- Oil-tight box of a conveyor's worm gear motor. 20,000 a year; hosed halls, 40 °C.
- Datum: output axis at mid-width; x right, y to motor, z up, mm.
- Wheel 65x16; 6006 bearings from x ±15 to ±28; left seal 30x40x7.
- Right cover: 68 spigot, seat x 28, four M5 on 77 at 0/90°.
- Worm: axis z 40, thread 24; bearings 6203 at y -40 to -28, 6005 at 31 to 43; front cap 40x7. The wheel's teeth wrap it, so it enters from the motor end, 4.3 higher.
- Input flange: face y 50, 47 spigot, six M5 on 58; four M6 bolts, on 85 at 45°, draw back 2 past it.
- Frame: base z -50, M6 at x ±30, y ±35.
- Left guard: face x -36.5, 60 spigot, four M6 on 75 at 45°.
- Loads: output 36 Nm; worm thrust 1,200 N either way; 2,800 N on either output bearing.

The box must hold two crossed shafts, keep its oil and bolt to a drilled frame. I die-cast it in A380 with slides, then mill, bore and paint it.

- **One piece:** a split along the worm would cut both worm bearing seats. The 65 mm wheel goes in through a 68 mm side opening instead.
- **Way in for the worm:** a second clearance lies 4.3 mm above the worm's axis. Its radius is at least 12.5 mm, so the 24 mm thread has 0.5 mm all round.
- **Thrust:** a circlip groove 1.25 mm deep holds the front bearing. 1,200 N on about 150 mm² is 8 MPa. Thrust the other way goes to the input flange.
- **Bolt pockets:** four pockets, 13 mm across and 2.3 mm deep, let the motor bolts draw back.
- **Walls:** 3.5 mm webs join 5 mm rails, which carry the mounting pads. The base holes are 6.5 mm slots, open to the sides.

The part in CadQuery (millimetres):

```python
"""Housing."""

import cadquery as cq
from math import cos, radians, sin, tan

STOCK = 0.5
DRAFT = 1.5
PLAY = 0.02
LEAD_IN = 0.6
LEAD_IN_ANGLE = 30
CORNERS = [(-1, -1), (1, -1), (1, 1), (-1, 1)]
QUARTERS = (0, 90, 180, 270)


def polar(r, angle):
    return r * cos(radians(angle)), r * sin(radians(angle))


def lead_in(r, mouth, way=1):
    """The cone that leads into a bore, as radius and length from its mouth inward; the bore opens toward way."""
    return [(r + LEAD_IN, mouth), (r, mouth - way * LEAD_IN / tan(radians(LEAD_IN_ANGLE)))]


CENTRES = 40
B6203 = (17, 40, 12)
B6005 = (25, 47, 12)
B6006 = (30, 55, 13)
OUTPUT_SEAT_R = B6006[1] / 2
OUTPUT_SEAL = (30, 40, 7)
HALF, TOP, SIDE = 50, 71.5, 35.5  # axis to base and ends, axis to top, half width
WEB_X, POCKET_X, RAIL_X, RAIL_T, PAD_RISE = 15.5, 19, 21.5, 5, 1.5
SEAT_X, FACE_X, HUB_X, SPIGOT_R, OPENING_R = 28, 36.5, 39, 30, 34
HOLE_D, HOLE_X, HOLE_Y, FRONT_HOLE_Z = 6.5, 30, 35, 55
RAIL_Y, RAIL_TOP = HALF - PAD_RISE, TOP - PAD_RISE
WEB_Y, MIDDLE = RAIL_Y - RAIL_X + WEB_X, (TOP - HALF) / 2
FIN_PITCH, FIN_TOP, PLUG_Y, PLUG_Z, PLUG_SEAT_D = 8, 68, 15.5, 67, 16
SIDE_TAPS = [polar(37.5, a + 45) for a in QUARTERS]
COVER_SCREWS = [polar(38.5, a) for a in QUARTERS]
NECK_SCREWS = [polar(29, a) for a in range(0, 360, 60)]
CAP_LUGS, LUG_HOLE_D, LUG_HOLE_L = [polar(26, a) for a in (90, 210, 330)], 5.5, 6.5
M5_DEPTH = 11.5
M6_DEPTH = 13
CLIP_Y, CLIP_GROOVE_R, CLIP_GROOVE_W = -40, 21.25, 1.85  # DIN 472 for a bore of 40
SHIM_Y = 43
RELIEF_R = 24
SEAT_R, OPENING_L = 44.8, 9
BOLT_ROOM_D, BOLT_ROOM = 13, 2.3  # lets the flange bolts draw back behind the motor face
FRONT_BORE_END, REAR_BORE_END = CLIP_Y + B6203[2] + STOCK, SHIM_Y - B6005[2] - STOCK
WHEEL_ROOM = [(33.7, 29), (33.1, -14), (31.6, -15.5), (27.1, -15.5), (26.9, -27.5), (RELIEF_R, -27.5), (RELIEF_R - 0.5, -29.5), (19.6, -29.5), (19.3, -HUB_X - STOCK)]
WORM_ROOM = [(19.6, -51), (19.2, -28), (17, -28), (14, 0), (17, 31), (22.7, 31), (23.1, 51)]
WORM_LIFT, WORM_WAY = 4.3, [(13, -29), (12.5, 0), (13, 25.5), (15.6, 28.5), (15.7, 32)]  # where the worm passes over the wheel on its way in
FLANGE_BOLTS = [polar(42.5, a + 45) for a in QUARTERS]
NOSE_R = B6005[1] / 2


def raised(plane, height):
    """A parallel plane, height further along the normal."""
    return cq.Plane(plane.origin + plane.zDir * height, plane.xDir, plane.zDir)


def turned(profile, plane, closed=False):
    """Revolves (radius, length) points about the plane's y; an open profile is closed along the axis."""
    points = list(profile) if closed else [*profile, (0, profile[-1][1]), (0, profile[0][1])]
    return cq.Workplane(plane).polyline(points).close().revolve(360, (0, 0, 0), (0, 1, 0))


def band(r0, r1, z0, z1, plane):
    """A ring of square section: a collar, or, subtracted, a bore, face or groove."""
    return turned([(r0, z0), (r1, z0), (r1, z1), (r0, z1)], plane, closed=True)


def drilled(plane, points, d, depth):
    """Holes that go into the plane."""
    return cq.Workplane(plane).pushPoints(points).circle(d / 2).extrude(-depth)


def cored(plane, points, r, depth, taper):
    """Cones that go into the plane: cores, or bosses where a negative taper widens them."""
    end = r - depth * tan(radians(taper))
    return cq.Workplane().newObject([cq.Solid.makeCone(r, end, depth, plane.toWorldCoords(p), plane.zDir * -1) for p in points])


def drafted(plane, centre, w, h, depth, taper=-DRAFT, corner=0, corners=None):
    """A block that goes depth along the plane's normal; a positive taper narrows it on the way, a negative one widens it."""
    inset = abs(depth) * tan(radians(taper))
    near, far = cq.Sketch().rect(w, h), cq.Sketch().rect(w - 2 * inset, h - 2 * inset)
    if corner:
        near = near.vertices(corners).fillet(corner).reset()
        far = far.vertices(corners).fillet(corner - inset).reset()
    return (cq.Workplane(plane).center(*centre)
            .placeSketch(near, far.moved(cq.Location(cq.Vector(0, 0, depth))))
            .loft(ruled=True))


def arc_slot(plane, r, start, end, width, depth, taper):
    """A drafted slot along an arc about the plane's origin, that goes into the plane."""
    middle, wires = (start + end) / 2, []
    (x0, y0), (x1, y1) = polar(r, start), polar(r, end)
    for level, half in ((0, width / 2), (-depth, width / 2 - depth * tan(radians(taper)))):
        (u0, v0), (u1, v1) = polar(half, start - 90), polar(half, end + 90)
        wires.append(cq.Workplane(raised(plane, level))
                     .moveTo(*polar(r + half, start))
                     .threePointArc(polar(r + half, middle), polar(r + half, end))
                     .threePointArc((x1 + u1, y1 + v1), polar(r - half, end))
                     .threePointArc(polar(r - half, middle), polar(r - half, start))
                     .threePointArc((x0 + u0, y0 + v0), polar(r + half, start))
                     .close().val())
    return cq.Solid.makeLoft(wires, True)


def lobed(plane, height, r, blend, centres, radius, taper=DRAFT):
    """A drafted disc with blended bosses, whose small end lies in the plane."""
    outline = (cq.Sketch().circle(r).push(centres).circle(radius).reset().clean()
               .vertices()
               .filter(lambda v: abs(v.Center().Length - r) < 1e-4
                       and any(abs((v.Center() - cq.Vector(*c)).Length - radius) < 1e-4 for c in centres))
               .fillet(blend).reset())
    disc = cq.Workplane().placeSketch(outline).extrude(height, taper=taper)
    return cq.Workplane(obj=disc.val().moved(cq.Location(raised(plane, -height))))


def fin(length, root, tip, corner=4, thickness=1.6):
    """A tapered cooling fin along y that stands from z = root to z = tip."""
    return drafted(raised(XY, tip), (0, 0), thickness, length, root - tip).faces(">Z").edges("<Y or >Y").fillet(corner)


XY, YZ, XZ = cq.Plane.named("XY"), cq.Plane.named("YZ"), cq.Plane.named("XZ")
ABOUT_X = cq.Plane((0, 0, 0), (0, 0, -1), (0, -1, 0))
ABOUT_WORM, OVER_WORM = raised(XY, CENTRES), raised(XY, CENTRES + WORM_LIFT)
FRONT, REAR = cq.Plane((0, -HALF, CENTRES), (1, 0, 0), (0, -1, 0)), cq.Plane((0, HALF, CENTRES), (-1, 0, 0), (0, 1, 0))
LEFT = cq.Plane((-FACE_X, 0, 0), (0, -1, 0), (-1, 0, 0))


def rail_plane(origin, normal, along):
    """A plane on the outside of the right rail frame, from (y, z) pairs."""
    return cq.Plane(((RAIL_X + SIDE) / 2, *origin), (0, *along), (0, *normal))


def housing_side():
    """The right rail frame with its pads, web, pocket and ribs."""
    pads = [rail_plane(*p) for s in (-1, 1) for p in (((s * HOLE_Y, RAIL_TOP), (0, 1), (s, 0)), ((s * HOLE_Y, -RAIL_Y), (0, -1), (s, 0)),
                                                      ((s * RAIL_Y, FRONT_HOLE_Z), (s, 0), (0, 1)), ((s * RAIL_Y, -HOLE_Y), (s, 0), (0, -1)))]
    rails = 2 * RAIL_Y, RAIL_Y + RAIL_TOP
    side = cq.Workplane("YZ", origin=(RAIL_X, 0, MIDDLE)).rect(*rails).extrude(SIDE - RAIL_X)
    side = side.union(drafted(raised(YZ, RAIL_X), (0, MIDDLE), *rails, WEB_X - RAIL_X, 45))
    side = side.union(cq.Workplane(raised(XY, -WEB_Y))
                      .polyline([(WEB_X, -WEB_Y), (WEB_X, WEB_Y), (WEB_X - 0.8, 0)]).close()
                      .extrude(WEB_Y + CENTRES))
    # End walls and cross ribs over the worm, and the outer top fin with its gap
    for y in (-46.3, -38.7, 38.7, 46.3):
        side = side.union(drafted(raised(XY, RAIL_TOP - 1), (RAIL_X / 2, y), RAIL_X + 2, 2, -21))
    side = side.union(drafted(raised(XY, FIN_TOP), (WEB_X + 0.9, 0), 2, 78, -22))
    side = side.cut(drafted(raised(XY, FIN_TOP), (WEB_X, -2), 5, 9, -2.5, 10))
    recess = drafted(raised(YZ, POCKET_X), (0, MIDDLE), 2 * (RAIL_Y - RAIL_T), RAIL_Y + RAIL_TOP - 2 * RAIL_T, SIDE, corner=2.5)
    side = side.cut(recess.faces("<X").edges().fillet(2))
    # Ribs and screw bosses beside the worm barrel
    for y, z, length, thick, tip in ((1, 51, 44, 2, 25), (-33, CENTRES, 24, 2, 28), (30, CENTRES, 16, 2, 30),
                                     (-42, 27, 6, 9, 27.5), (40.5, CENTRES, 9, 9.5, 34)):
        rib = fin(length, POCKET_X - STOCK, tip, 1, thick)
        side = side.union(rib.rotate((0, 0, 0), (0, 1, 0), 90).translate((0, y, z)))
    # Shallow channels between the pads
    for length, planes in ((45, [rail_plane((0, RAIL_TOP), (0, 1), (1, 0)), rail_plane((0, -RAIL_Y), (0, -1), (1, 0))]),
                           (66, [rail_plane((s * RAIL_Y, MIDDLE), (s, 0), (0, 1)) for s in (-1, 1)])):
        for plane in planes:
            side = side.cut(drafted(plane, (0, 0), length, 9.5, -1, 15))
    # Corner pads, each with a cored pocket beside its hole
    for pad in pads:
        side = side.union(drafted(pad, (1.75, 0), 22.5, SIDE - RAIL_X, PAD_RISE + STOCK, 5))
    for pad in pads:
        face = raised(pad, PAD_RISE + STOCK)
        hole = (0, pad.yDir.x * (HOLE_X - (RAIL_X + SIDE) / 2))
        pocket = drafted(face, (7.5, 0), 8, 8, -3, 3, corner=1, corners=">X")
        side = side.cut(pocket.cut(cored(face, [hole], 5.8, 3, -3)))
    return side


def housing_middle():
    """The wheel drum and the worm barrel with their fins and bosses."""
    middle = band(0, 36.8, 1 - POCKET_X, POCKET_X - 1, ABOUT_X)
    middle = middle.union(cq.Workplane(origin=(0, 0, 28)).box(2 * WEB_X + 2, 60, 22))
    middle = middle.union(turned([(24.05, -45), (24.4, -26), (20.3, -22), (19.8, 0), (20.3, 23), (27.5, 28)], ABOUT_WORM))
    for k in (-1, 0, 1):
        middle = middle.union(cq.Workplane(origin=(k * FIN_PITCH, 0, -WEB_Y))
                              .polyline([(1, -WEB_Y), (1.7, 0), (1, WEB_Y), (-1, WEB_Y), (-1.7, 0), (-1, -WEB_Y)]).close()
                              .extrude(WEB_Y + 22))
    # Cap ring with three lugs; flange seat with six bosses
    middle = middle.union(lobed(raised(FRONT, STOCK), 6.5, 24, 1.5, CAP_LUGS, 5.3))
    middle = middle.union(lobed(raised(REAR, STOCK), 22.5, 28, 2, NECK_SCREWS[4:], 5.4, taper=1))
    lug = cq.Sketch().trapezoid(10, 19, 90 - DRAFT).vertices(">Y").fillet(4).reset()
    middle = middle.union(cq.Workplane(raised(FRONT, -5)).center(0, 20).placeSketch(lug).extrude(-7))  # the top lug runs back to the cross rib
    for bosses, length in ((NECK_SCREWS[1:3], 12), (NECK_SCREWS[::3], 6.6)):
        middle = middle.union(cored(raised(REAR, STOCK), bosses, 5.5, length, -1))
    middle = middle.union(cored(raised(XY, PLUG_Z + STOCK), [(0, PLUG_Y)], 7.8, 12, -DRAFT))
    middle = middle.cut(cq.Workplane(obj=cq.Solid.makeCone(3.7, 4.3, 17, cq.Vector(0, PLUG_Y, PLUG_Z - 17 / 2))))
    # Inner top fins, before and behind the plug
    for k in (-1, 0, 1):
        for y0, y1 in ((-39.5, 2 if k else 9), (22, 39.5)):
            middle = middle.union(fin(y1 - y0, 56, FIN_TOP, 1.5).translate((k * FIN_PITCH, (y0 + y1) / 2, 0)))
    return middle


def housing_left_face():
    mouth = raised(LEFT, STOCK)
    boss = lobed(mouth, FACE_X - POCKET_X + 2 * STOCK, 37.8, 5, SIDE_TAPS, 5.8, taper=1)
    boss = boss.union(band(0, SPIGOT_R + STOCK, -HUB_X - STOCK, -FACE_X, ABOUT_X))
    # The cored ring in the spigot
    groove = turned([(24.8, 4), (28, 4), (27.6, -4), (25.2, -4)], cq.Plane(LEFT.origin, LEFT.xDir, LEFT.yDir * -1), closed=True)
    boss = boss.cut(groove.faces(">X").edges().fillet(0.8))
    # pockets and cored holes
    for a in QUARTERS:
        for start, end in ((a - 32, a - 6), (a + 6, a + 32)):
            boss = boss.cut(cq.Workplane(obj=arc_slot(mouth, 33.1, start, end, 4.4, 18, 2)))
    return boss.cut(cored(mouth, SIDE_TAPS, 2.3, 19, 2))


def housing_outside():
    side = housing_side()
    # notch in the front rail
    left = side.mirror("YZ").cut(drafted(raised(XZ, RAIL_Y), (-27, 4), 4.5, 7, -2.5, 5))
    seat = raised(YZ, SEAT_X + STOCK)
    housing = (
        side
        .cut(turned([(45, SEAT_X - 1), (45.3, SIDE + 1)], ABOUT_X))
        .union(lobed(seat, SEAT_X - POCKET_X + 2 * STOCK, 38.2, 3, COVER_SCREWS, 5.9))
        .cut(cored(seat, COVER_SCREWS, 1.9, 10, 2.5))
        .union(left)
        .union(housing_middle())
        .union(housing_left_face())
    )
    for screws, depth in ((NECK_SCREWS[:4], 10), (NECK_SCREWS[4:], 17)):
        housing = housing.cut(cored(raised(REAR, STOCK), screws, 1.9, depth, 2))
    return housing


machined = (
    cq.Workplane(origin=(0, 0, MIDDLE)).box(2 * HUB_X, 2 * HALF, HALF + TOP)
    .cut(turned(WHEEL_ROOM, ABOUT_X))
    .cut(turned(WORM_ROOM, ABOUT_WORM))
    .cut(turned(WORM_WAY, OVER_WORM))
)
# Output axis: side face, cover seat, and the bores for cover, bearing and seal
machined = machined.cut(band(SPIGOT_R - PLAY, RAIL_Y, -HUB_X, -FACE_X, ABOUT_X))
for r, x in ((SEAT_R, SEAT_X), (OPENING_R, SEAT_X - OPENING_L), (OUTPUT_SEAT_R, -SEAT_X), (OUTPUT_SEAL[1] / 2, -HUB_X)):
    machined = machined.cut(band(0, r, x, HUB_X, ABOUT_X))
for mouth in ((OPENING_R, SEAT_X), (OUTPUT_SEAL[1] / 2, -HUB_X, -1)):
    machined = machined.cut(turned(lead_in(*mouth), ABOUT_X))
machined = (
    machined
    # Worm axis: bearing seats and circlip groove
    .cut(turned([*lead_in(B6203[1] / 2, -HALF, -1), (B6203[1] / 2, FRONT_BORE_END)], ABOUT_WORM))
    .cut(band(0, CLIP_GROOVE_R, CLIP_Y - CLIP_GROOVE_W, CLIP_Y, ABOUT_WORM))
    .cut(turned([*lead_in(NOSE_R, HALF), (NOSE_R, REAR_BORE_END)], ABOUT_WORM))
    .cut(drilled(raised(YZ, SEAT_X), COVER_SCREWS, 5, M5_DEPTH))
    .cut(drilled(LEFT, SIDE_TAPS, 6, M6_DEPTH))
    .cut(drilled(REAR, NECK_SCREWS, 5, M5_DEPTH))
    .cut(drilled(REAR, FLANGE_BOLTS, BOLT_ROOM_D, BOLT_ROOM))
    .cut(drilled(FRONT, CAP_LUGS, LUG_HOLE_D, LUG_HOLE_L))
    .cut(drilled(raised(XY, TOP), [(0, PLUG_Y)], PLUG_SEAT_D, TOP - PLUG_Z))
    .cut(drilled(raised(XY, PLUG_Z), [(0, PLUG_Y)], 10, 15))
    # Mounting holes: closed above, open slots below
    .cut(drilled(raised(XY, TOP), [(i * HOLE_X, j * HOLE_Y) for i, j in CORNERS], HOLE_D, 8))
    .cut(drilled(raised(XZ, HALF), [(s * HOLE_X, FRONT_HOLE_Z) for s in (-1, 1)], HOLE_D, 8))
)
for plane, rows in ((raised(XZ, HALF - 8), [-HOLE_Y]), (raised(XY, -HALF), [-HOLE_Y, HOLE_Y])):
    machined = machined.cut(cq.Workplane(plane)
                            .pushPoints([(s * SIDE, row) for s in (-1, 1) for row in rows])
                            .slot2D(2 * (SIDE - HOLE_X) + HOLE_D, HOLE_D)
                            .extrude(8))

result = housing_outside().intersect(machined)
```
